- Lever through which a linear actuator raises and lowers a treatment chair's leg rest. 1,200 a year.
- It is welded to a steel cross tube, 30 mm wide and 40 high. Datum: the middle of the tube's top face, with the leg rest flat.
- The actuator's 10 mm pin lies 25 mm ahead and 90 mm below.
- The actuator's fork is 26 mm across, with a slot 8.5 mm wide and 32 mm deep behind the pin. With the leg rest flat, the rod comes from the rear, nearly level; it swings 90° relative to this part.
- A cushion lies on top of the tube. A panel closes the underside, with an opening 24 mm wide from 50 mm behind to 55 mm ahead.
- The client's legs ask for 1,700 N; against an obstacle the actuator can give 4,000 N.

The fork's slot settles the thickness: 8 mm plate, with 0.5 mm of play. In S235 it is laser cut and needs no bending.

A plate butted under the tube would hang on one short weld, so this one straddles it. A cutout takes the tube, and an 11.6 mm cheek runs up each side to 8 mm below the top, clear of the cushion. The weld then follows three sides. The cutout is 30.8 mm wide: a tube can be 0.5 mm over its nominal 30 mm, and would not go into a cutout of just that width. The largest tube keeps 0.3 mm of play; a nominal one has 0.4 mm a side, which the weld bridges.

The pin hole is 10.3 mm in a 14 mm radius end. At 4,000 N the pin presses on the plate with 50 MPa. Just below the tube the plate is 59 mm wide and the pin 46 mm away, so bending gives 4,000 x 46 / 4,640 = 40 MPa.

A rounded heel on the rear side keeps that width under the tube. From the heel the edge slopes down to the pin, so where the fork runs the plate reaches back less than 30 mm and stays inside the slot.

The model, in CadQuery:

```python
"""Leg crank. x runs forward from the leg rest's hinge and y up from the tube's top, so the brief's datum is at x = 50, y = 0; z runs across, from the middle of the plate."""

import math
import cadquery as cq

THICK = 8
CRANK_TUBE = (30, 40, 3, 5)
TUBE_PLAY = 0.8  # the tube can be 0.5 over its nominal width
HINGE_DEPTH = 15
LEG_SWEEP = 90
LEG_CRANK_X = 50
PIN_HOLE = 10.3
PIN_R = 14
STROKE = 150
CLOSED = 325
LEG_RUN = 400
DRIVE_DROP = 82


def polar(r, degrees):
    return r * math.cos(math.radians(degrees)), r * math.sin(math.radians(degrees))


def linkage(run, sweep, start):
    """The crank pin on a section, such that an actuator pinned at run from the hinge turns it through sweep in one stroke."""
    span, (c, s) = math.hypot(run, DRIVE_DROP), polar(1, sweep / 2)
    swing = STROKE * (CLOSED + STROKE / 2)
    spare = span**2 - CLOSED**2 - swing
    half = 2 * (span * c) ** 2 - spare
    crank = math.sqrt(half - math.sqrt(half**2 - spare**2 - (swing * c / s) ** 2))
    middle = math.atan2(DRIVE_DROP, run) + math.atan2(swing / s, (spare + crank**2) / c)
    x, z = polar(crank, 180 + math.degrees(middle) + start * sweep / 2)
    return x, z - HINGE_DEPTH


LEG_TIP = linkage(LEG_RUN, LEG_SWEEP, 1)


def belted(*circles):
    """The outline of a belt round circles (x, y, radius), given anticlockwise."""
    pairs = list(zip(circles, circles[1:] + circles[:1]))
    ways = [math.degrees(math.atan2(b[1] - a[1], b[0] - a[0]) - math.acos((a[2] - b[2]) / math.dist(a[:2], b[:2]))) for a, b in pairs]

    def rim(circle, way):
        dx, dy = polar(circle[2], way)
        return circle[0] + dx, circle[1] + dy

    shape = cq.Workplane("XY").moveTo(*rim(circles[0], ways[-1]))
    for (a, b), way, before in zip(pairs, ways, ways[-1:] + ways):
        halfway = before + (way - before) % 360 / 2
        shape = shape.threePointArc(rim(a, halfway), rim(a, way)).lineTo(*rim(b, way))
    return shape.close()


def plate(outline, thickness, holes=(), cutout=None):
    """A flat piece about z = 0, with holes (x, y, diameter)."""
    for x, y, d in holes:
        outline = outline.moveTo(x, y).circle(d / 2)
    piece = outline.extrude(thickness / 2, both=True)
    if cutout:
        piece = piece.cut(cutout.extrude(thickness, both=True))
    return piece


x = LEG_CRANK_X
tip = LEG_TIP

wide, high = CRANK_TUBE[:2]
cheek, side = wide / 2 + 8, 1 if tip[0] < x else -1
corners = [(*tip, PIN_R), (x + side * wide / 2, -high - 4, 12)][::side]

result = plate(
    belted((x + cheek, -12, 4), (x - cheek, -12, 4), *corners),
    THICK,
    [(*tip, PIN_HOLE)],
    cq.Workplane("XY").moveTo(x, 0).rect(wide + TUBE_PLAY, 2 * high),
)
```
